A blower lies flat on the lid of a robot's atomiser, and its air, up to 50 m³/h at a few millibars, has to be turned down through the lid by this part, of which 200 a year are needed. With the lid's top face as zero height and the middle of the mist outlet as origin, the blower's outlet ends at x = 116 mm and is 56 mm wide, centred on y = 0, and 33 mm high from the lid; the round blower housing begins at x = 122 mm. The opening in the lid runs from x = 75.5 to 105.5 mm and is 52 mm wide, M4 holes lie at (95, ±39), a socket of 47.5 mm radius surrounds the origin, and a valve's side stands at y = -48 mm.

The air must turn through a right angle within about 40 mm. I make a hood that is open toward the blower and open below, and let the lid serve as its floor.

The hood slips 5 mm over the blower's outlet with 0.2 mm of room at the sides and on top, so it needs no seal or clamp there. Its far upper corner is rounded to 25.5 mm inside, which leads the air down. The inner wall stands 1 mm behind the edge of the lid's opening, so the hood covers none of it.

Walls of 2.5 mm are ample for millibars. Two round ears, 3 mm thick, take the M4 screws and end 2 mm short of the valve.

Laser sintering in PA12 suits 200 a year: the curved hood and its ears come out in one piece without a mould.

The model, in CadQuery:

```python
"""Air duct. Turns the blower's air down through the basin's lid."""

import cadquery as cq

CLEAR = {3: 3.4, 4: 4.5, 5: 5.5, 6: 6.6, 8: 9}  # clearance holes
BASIN_WALL = 3
BLOWER_H = 33
BLOWER_OUTLET = 56
DUCT_X0 = 72
DUCT_X1 = 121
DUCT_WALL = 2.5
DUCT_SCREWS = [(95, -39), (95, 39)]


def rounded(x0, z0, x1, z1, radius):
    """A rectangle on XZ with a rounded corner at (x0, z1)."""
    return (
        cq.Workplane("XZ")
        .moveTo(x0, z0)
        .lineTo(x1, z0)
        .lineTo(x1, z1)
        .lineTo(x0 + radius, z1)
        .tangentArcPoint((x0, z1 - radius), relative=False)
        .close()
    )


half, top = BLOWER_OUTLET / 2 + 0.2, BLOWER_H + 0.2

hood = rounded(DUCT_X0, 0, DUCT_X1, top + DUCT_WALL, 28).extrude(half + DUCT_WALL, both=True)
flange = (
    cq.Workplane("XY")
    .center(DUCT_SCREWS[0][0], 0)
    .slot2D(2 * DUCT_SCREWS[1][1] + 14, 14, 90)
    .extrude(BASIN_WALL)
)
screw_holes = (
    cq.Workplane("XY")
    .pushPoints(DUCT_SCREWS)
    .circle(CLEAR[4] / 2)
    .extrude(BASIN_WALL)
)
room = rounded(DUCT_X0 + DUCT_WALL, -1, DUCT_X1 + 1, top, 28 - DUCT_WALL).extrude(half, both=True)

result = hood.union(flange).cut(screw_holes).cut(room)
```
